A welding turntable has an M12 brass stud where the welder's return cable is bolted on. The stud goes through a steel bracket and must not touch it, or current would find its way through the machine's bearings. Two of these parts, one from each side, keep stud and steel apart.

- Bracket: 6 mm thick, with a 20 mm hole.
- Stud: 12 mm, in the middle of that hole.
- Brass washers 30 mm across press on the outer faces, and the nuts are tightened hard.
- The stud carries 300 A and gets warm; spatter may land nearby.
- 600 a year.

The part is squeezed by a tight M12 nut and sits on a warm stud, so a soft thermoplastic would creep and let the joint loosen. Phenolic laminate stays hard, and it turns cleanly from bar.

A flange 30 mm across matches the washer, so nearly the whole washer is supported. It is 8 mm thick, which keeps the brass that far from the steel.

A spigot of 19.8 mm drops into the bracket's hole and centres the stud. It is only 2.5 mm long: two of them fill 5 of the 6 mm, so they never meet and both flanges clamp firmly. In the 1 mm left open, the stud still stands 4 mm from the steel. The bore is 12.2 mm, for an easy fit on the stud.

The part in CadQuery (millimetres):

```python
"""Terminal insulator."""

import cadquery as cq

STEM_D = 12
GUIDE_D = 20
GUIDE_HEAD_D = 30
INSULATOR_T = 8
INSULATOR_SPIGOT = 2.5

GUIDE_BORE = STEM_D + 0.2

result = (
    cq.Workplane("XY")
    .circle(GUIDE_HEAD_D / 2)
    .extrude(INSULATOR_T)
    .faces(">Z")
    .edges()
    .chamfer(0.5)
    .union(
        cq.Workplane("XY")
        .circle(GUIDE_D / 2 - 0.1)
        .extrude(-INSULATOR_SPIGOT)
        .faces("<Z")
        .edges()
        .chamfer(0.5)
    )
    .cut(
        cq.Workplane("XY", origin=(0, 0, -INSULATOR_SPIGOT))
        .circle(GUIDE_BORE / 2)
        .extrude(INSULATOR_SPIGOT + INSULATOR_T)
    )
)
```
